- Central section of a small servo, 200,000 a year. It carries motor, sensor, board and gear pins, in up to 50 °C.
- Datum: x from mid-length, axes at y 0, z up from the servo's underside, mm.
- Outline 40.5 × 20. Cover joins at z 3, upper case (inside 38.1 × 18) at z 9.6. Four 1.7 screws pass on 35.9 × 15.4.
- Motor: x 8.8, Ø16 × 11, face z 12.2, boss Ø4 × 1, M1.6 threads at y ±5.5, pinion Ø3.54 up to z 14.8.
- Sensor: x −10.45, face z 11.9, body 11 × 10 × 4.2, neck Ø4 × 2.8, shaft Ø3.
- Output bearing round that shaft: bore 6, z 14.8 to 17.3, 130 N sideways.
- Pin sleeve: x 0.55, Ø5, z 12.2 to 13.3, 65 N.
- Pin Ø1.5: x 9.55, foot z 16.1. A wheel with a Ø7.5 hollow, roof z 17.75, turns round its support.
- Wheel Ø14.16: x 0.55, z 13.4 to 14.4.
- Board: x −18 to −0.2, 17.6 wide, top z 5, its two −x corners cut out round the screw posts.
- Lead opening: −x end, z 2.7, 5.4 × 2.2.

Everything here locates something else, so one moulding in 30 % glass-filled nylon holds the lower end of every axis. The deck, 1.3 mm thick, rises into the upper case as a lip. Eight crush ribs standing 0.03 mm into that case's walls take out the play.

Motor boss and sensor neck press into 3.97 mm seats. Two cheeks stop the sensor body from turning. The bearing rides on a 5.97 mm spigot bored 3.4 mm for the sensor shaft. At the spigot's foot, 130 N on a 2.85 mm lever gives about 13 MPa.

The outer pin sits almost over the motor pinion, so a 6.8 mm tower bridges the pinion, with 1 mm of floor under the pin. It clears the wheel's hollow by 0.35 mm a side and is cut back for the neighbouring wheel. Ledges hold the board from above. The walls have 0.6° of draft, so that the core, which forms the room and the lower seats, pulls out downward.

CAD program (FreeCAD, mm):

```python
"""Middle case."""

import math
import FreeCAD as App
import Part
from FreeCAD import Vector

LENGTH, WIDTH, CORNER_R = 40.5, 20, 0.8  # standard servo bay, 41 x 20.5
COVER_Z = 3
SEAM_Z = 9.6
DRAFT = 0.6
WALL, END_WALL = 1, 1.2
LIP_PLAY = 0.1  # a side, between the case sections
SEAM_BREAK = 0.1
CRUSH_R, CRUSH_H, CRUSH, CRUSH_PITCH = 0.4, 2.4, 0.03, (27, 8)  # eight crush ribs on the upper lip centre the upper case without play
MOTOR_PINION, WHEEL_1 = (0.3, 9, 0.4, 0), (0.3, 46, -0.4, 0.06)
PINION_2, WHEEL_3 = (0.3, 12, 0.4, 0), (0.3, 48, -0.4, 0.03)
PINION_3, OUTPUT_WHEEL = (0.4, 13, 0.5, 0), (0.4, 42, -0.5, 0.04)


def centres(pinion, wheel):
    return pinion[0] * (pinion[1] + wheel[1]) / 2


def tip_d(gear):
    module, teeth, shift, _ = gear
    return module * (teeth + 2 + 2 * shift)


OUTPUT_X = -LENGTH / 2 + 9.8
CENTRE_X = OUTPUT_X + centres(PINION_3, OUTPUT_WHEEL)
OUTER_X = CENTRE_X + centres(PINION_2, WHEEL_3)
MOTOR_X = CENTRE_X + centres(MOTOR_PINION, WHEEL_1)
DECK, MOTOR_Z = (11.9, 13.2), 12.2  # the motor's face is let into the deck
PINION_2_Z = (17.7, 21.9)
END_PLAY, THRUST_GAP = 0.1, 0.05  # of a shaft; at a gear's thrust face
PIN_D = 1.5
OUTER_PIN_L = 6.8
PIN_HOLE_D = PIN_D + 0.02
FINE_PRESS = 0.01
MOULDED_PRESS, PIN_PRESS = 0.03, 0.015
SEAT_LEAD_IN, LEAD_IN, BORE_LEAD_IN = 0.3, 0.15, 0.1  # chamfers of bearing seats, gear seats and pin holes
OUTER_BUSH, OUTER_BUSH_Z = (4, 1, PIN_HOLE_D), PINION_2_Z[1] + END_PLAY
DECK_BUSH = (5, 1.1, PIN_D - FINE_PRESS)  # spreads the 65 N of the centre pin at stall: 13 MPa in the deck
BUSH_WALL = 1.1
TOWER_D, TOWER_Z = 6.8, PINION_2_Z[0] - THRUST_GAP  # carries the outer pin, over the motor pinion
THRUST_PAD_D, THRUST_PAD_H, WHEEL_CLEAR = 3, 0.2, 0.3
OUTER_PIN_Z = OUTER_BUSH_Z + OUTER_BUSH[1] - END_PLAY - OUTER_PIN_L
BEARING_BORE = 6
BEARING_W = 2.5
INNER_RING_D = 6.9
LOWER_BEARING_Z = 14.8
SPIGOT_D = BEARING_BORE - 0.03
SPIGOT_Z = LOWER_BEARING_Z + BEARING_W - 0.1
SCREW_PITCH = (35.9, 15.4)
SCREW_CLEAR = 1.9
POST_R = 1.85
LIP_T = 0.8
MOTOR_D = 16
MOTOR_PLAY = 0.2
MOTOR_BOSS_D = 4
MOTOR_SCREW_PITCH = 11
MOTOR_SCREW_CLEAR = 1.8
MOTOR_SEAT_D, PINION_ROOM_Z = MOTOR_BOSS_D - MOULDED_PRESS, 15.1  # the tight seat sets the centres of the first mesh
POT_BODY = (11, 10, 4.2)
POT_BUSH_D = 4
POT_BUSH_H = 2.8
POT_SHAFT_D = 3
POT_CHEEK_X, POT_CHEEK_H, POT_PLAY = (-12.5, -5.5), 2.4, 0.04
POT_SEAT_D, POT_WAY_D = POT_BUSH_D - MOULDED_PRESS, POT_SHAFT_D + 0.4
BOARD_X = (-18, -0.2)
BOARD_Z = 4.2
BOARD_T = 0.8
BOARD_PLAY = 0.15
LEDGE_X, LEDGE_W = (-13.5, -3.5), 0.9
RELIEF_Z = 2.7
RELIEF_NOTCH = (5.4, 2.2)  # in it the cover squeezes the lead's rubber strain relief onto the wires


def height(span):
    return span[1] - span[0]


def narrowing(z0, z1):
    """What a drafted wall moves in from z0 to z1."""
    return abs(z1 - z0) * math.tan(math.radians(DRAFT))


def grid(pitch_x, pitch_y, z=0):
    """The four corners of a centred rectangle."""
    return [Vector(i * pitch_x / 2, j * pitch_y / 2, z) for i in (-1, 1) for j in (-1, 1)]


def outline(length, width, radius, z):
    """A centred rectangle at z, with round corners if it has a radius."""
    x, y, r = length / 2 - radius, width / 2 - radius, radius
    if not r:
        return Part.makePolygon([Vector(x, y, z), Vector(-x, y, z), Vector(-x, -y, z), Vector(x, -y, z), Vector(x, y, z)])
    corners = ((x, y), (-x, y), (-x, -y), (x, -y))
    sides = (((x, y + r), (-x, y + r)), ((-x - r, y), (-x - r, -y)),
             ((-x, -y - r), (x, -y - r)), ((x + r, -y), (x + r, y)))
    edges = []
    for i, (corner, (start, end)) in enumerate(zip(corners, sides)):
        edges.append(Part.makeCircle(r, Vector(*corner, z), Vector(0, 0, 1), 90 * i, 90 * i + 90))
        edges.append(Part.makeLine(Vector(*start, z), Vector(*end, z)))
    return Part.Wire(edges)


def drafted_block(length, width, radius, z0, z1, draft=DRAFT):
    """A rounded block that has its sizes at z0 and narrows toward z1; a negative draft widens it."""
    less = abs(z1 - z0) * math.tan(math.radians(draft))
    top_radius = radius - less if radius else 0
    return Part.makeLoft([outline(length, width, radius, z0),
                          outline(length - 2 * less, width - 2 * less, top_radius, z1)], True, True)


def chamfer_at(shape, z, size):
    """Chamfers the edges that lie at height z."""
    return shape.makeChamfer(size, [e for e in shape.Edges if all(abs(v.Z - z) < 1e-4 for v in e.Vertexes)])


def inside(z0, z1, inset=0, post_r=POST_R, draft=DRAFT):
    """The inside of the case round its four screw posts, drafted from z0 to z1; inset shrinks it all round."""
    r, beyond = post_r + inset, 4
    room = drafted_block(LENGTH - 2 * (END_WALL + inset), WIDTH - 2 * (WALL + inset), 0, z0, z1, draft)
    post = drafted_block(beyond + 2 * r, beyond + 2 * r, r, z0, z1, -draft)
    return room.cut([post.translated(p) for p in grid(SCREW_PITCH[0] + beyond, SCREW_PITCH[1] + beyond)])


def relief_notch():
    """The way of the strain relief through the end wall, across the lower seam."""
    length, (width, tall) = 2 * END_WALL + 0.4, RELIEF_NOTCH
    return Part.makeBox(length, width, tall, Vector(-LENGTH / 2 - length / 2, -width / 2, RELIEF_Z - tall / 2))


def motor_pocket(z0, z1):
    """The room round the motor's can, drafted from z0 to z1."""
    r = MOTOR_D / 2 + MOTOR_PLAY
    return Part.makeCone(r, r - narrowing(z0, z1), z1 - z0, Vector(MOTOR_X, 0, z0))


def electronics_room():
    """The hollow of the middle case, with the ribs that hold the board and the potentiometer."""
    step_z, rib_x = SEAM_Z - WALL, MOTOR_X - MOTOR_D / 2 - 2 * MOTOR_PLAY
    cheek_y, cheek_z = (POT_BODY[1] + POT_PLAY) / 2, DECK[0] - POT_CHEEK_H
    room = inside(COVER_Z, step_z).fuse(inside(step_z, DECK[0], LIP_PLAY + LIP_T)).removeSplitter()
    # Cross rib, and the floor under the deck bush
    room = room.cut(Part.makeBox(WALL, WIDTH, 4, Vector(rib_x - WALL, -WIDTH / 2, step_z + 0.5)))
    room = room.cut(Part.makeCylinder(DECK_BUSH[0] / 2 + BUSH_WALL, WALL, Vector(CENTRE_X, 0, MOTOR_Z - WALL)))
    room = room.fuse(motor_pocket(step_z, MOTOR_Z)).removeSplitter()
    # Cheeks that clock the potentiometer
    profile = [(cheek_y, DECK[1]), (cheek_y, cheek_z + SEAT_LEAD_IN), (cheek_y + SEAT_LEAD_IN, cheek_z), (cheek_y + WALL, cheek_z),
               (cheek_y + WALL, DECK[1]), (cheek_y, DECK[1])]
    for side in (1, -1):
        face = Part.Face(Part.makePolygon([Vector(POT_CHEEK_X[0], side * y, z) for y, z in profile]))
        room = room.cut(face.extrude(Vector(height(POT_CHEEK_X), 0, 0)))
    # Ledges over the board, and stops at its end
    ribs = [(x, BOARD_Z + BOARD_T) for x in LEDGE_X] + [(BOARD_X[1] + BOARD_PLAY + WALL / 2, BOARD_Z)]
    for x, z in ribs:
        rib = drafted_block(WALL, 2 * LEDGE_W, 0, step_z, z)
        for y in (WALL - WIDTH / 2, WIDTH / 2 - WALL):
            room = room.cut(rib.translated(Vector(x, y, 0)))
    return room.removeSplitter()


def pin_tower():
    """The raised boss of the outer pin, cut back for the first wheel."""
    top_z = TOWER_Z - THRUST_PAD_H
    less, tall = narrowing(DECK[1], top_z), top_z - DECK[1]
    wheel_r = tip_d(WHEEL_1) / 2 + WHEEL_CLEAR
    tower = Part.makeCone(TOWER_D / 2, TOWER_D / 2 - less, tall, Vector(OUTER_X, 0, DECK[1]))
    tower = tower.cut(Part.makeCone(wheel_r, wheel_r + less, tall, Vector(CENTRE_X, 0, DECK[1])))
    pad = Part.makeCylinder(THRUST_PAD_D / 2, 2 * THRUST_PAD_H, Vector(OUTER_X, 0, TOWER_Z - 2 * THRUST_PAD_H))
    return tower.fuse(pad).removeSplitter()


def crush_ribs():
    """Two on each side of the lip, with tapered tips."""
    span_x, span_y = (size - 2 * (wall + CRUSH_R - CRUSH) for size, wall in ((LENGTH, END_WALL), (WIDTH, WALL)))
    top_r = CRUSH_R - CRUSH_H * math.tan(math.radians(DRAFT))
    rib = Part.makeCone(CRUSH_R, top_r, CRUSH_H, Vector(0, 0, SEAM_Z))
    rib = rib.fuse(Part.makeCone(top_r, CRUSH_R / 2, 2 * SEAT_LEAD_IN, Vector(0, 0, SEAM_Z + CRUSH_H))).removeSplitter()
    return [rib.translated(p) for p in grid(CRUSH_PITCH[0], span_y) + grid(span_x, CRUSH_PITCH[1])]


room, tower, notch, ribs = electronics_room(), pin_tower(), relief_notch(), crush_ribs()
pin_r, bush_r, pot_r = (PIN_D - PIN_PRESS) / 2, DECK_BUSH[0] / 2, POT_SEAT_D / 2
case = chamfer_at(drafted_block(LENGTH, WIDTH, CORNER_R, COVER_Z, SEAM_Z), SEAM_Z, SEAM_BREAK)
# The deck rises into the upper case and locates it
deck = chamfer_at(inside(SEAM_Z, DECK[1], LIP_PLAY), DECK[1], SEAT_LEAD_IN)
case = case.fuse(deck).removeSplitter()
case = case.cut(room).cut(notch)
case = case.fuse([tower] + ribs).removeSplitter()
# Spigot of the lower bearing, bored for the potentiometer
base = Vector(OUTPUT_X, 0, DECK[1])
shoulder = Part.makeCylinder(INNER_RING_D / 2, LOWER_BEARING_Z - DECK[1], base)
spigot = chamfer_at(Part.makeCylinder(SPIGOT_D / 2, SPIGOT_Z - DECK[1], base), SPIGOT_Z, SEAT_LEAD_IN)
case = case.fuse(shoulder.fuse(spigot).removeSplitter()).removeSplitter()
base = Vector(OUTPUT_X, 0, DECK[0])
case = case.cut(Part.makeCylinder(POT_WAY_D / 2, SPIGOT_Z - DECK[0], base))
case = case.cut(Part.makeCylinder(pot_r, POT_BUSH_H + END_PLAY, base))
case = case.cut(Part.makeCone(pot_r + SEAT_LEAD_IN, pot_r, SEAT_LEAD_IN, base))
# Seats of the deck bush and the outer pin
for x, r, floor, mouth in ((CENTRE_X, bush_r, MOTOR_Z, DECK[1]), (OUTER_X, pin_r, OUTER_PIN_Z, TOWER_Z)):
    case = case.cut(Part.makeCylinder(r, mouth - floor, Vector(x, 0, floor)))
    case = case.cut(Part.makeCone(r, r + BORE_LEAD_IN, BORE_LEAD_IN, Vector(x, 0, mouth - BORE_LEAD_IN)))
# Motor seat and screw holes
base = Vector(MOTOR_X, 0, MOTOR_Z)
case = case.cut(Part.makeCylinder(MOTOR_SEAT_D / 2, PINION_ROOM_Z - MOTOR_Z, base))
case = case.cut(Part.makeCone(MOTOR_SEAT_D / 2 + LEAD_IN, MOTOR_SEAT_D / 2, LEAD_IN, base))
for y in (-MOTOR_SCREW_PITCH / 2, MOTOR_SCREW_PITCH / 2):
    case = case.cut(Part.makeCylinder(MOTOR_SCREW_CLEAR / 2, DECK[1] - MOTOR_Z, base + Vector(0, y, 0)))
for p in grid(*SCREW_PITCH):
    case = case.cut(Part.makeCylinder(SCREW_CLEAR / 2, SEAM_Z, p))

result = case.removeSplitter()
Part.show(result)
```
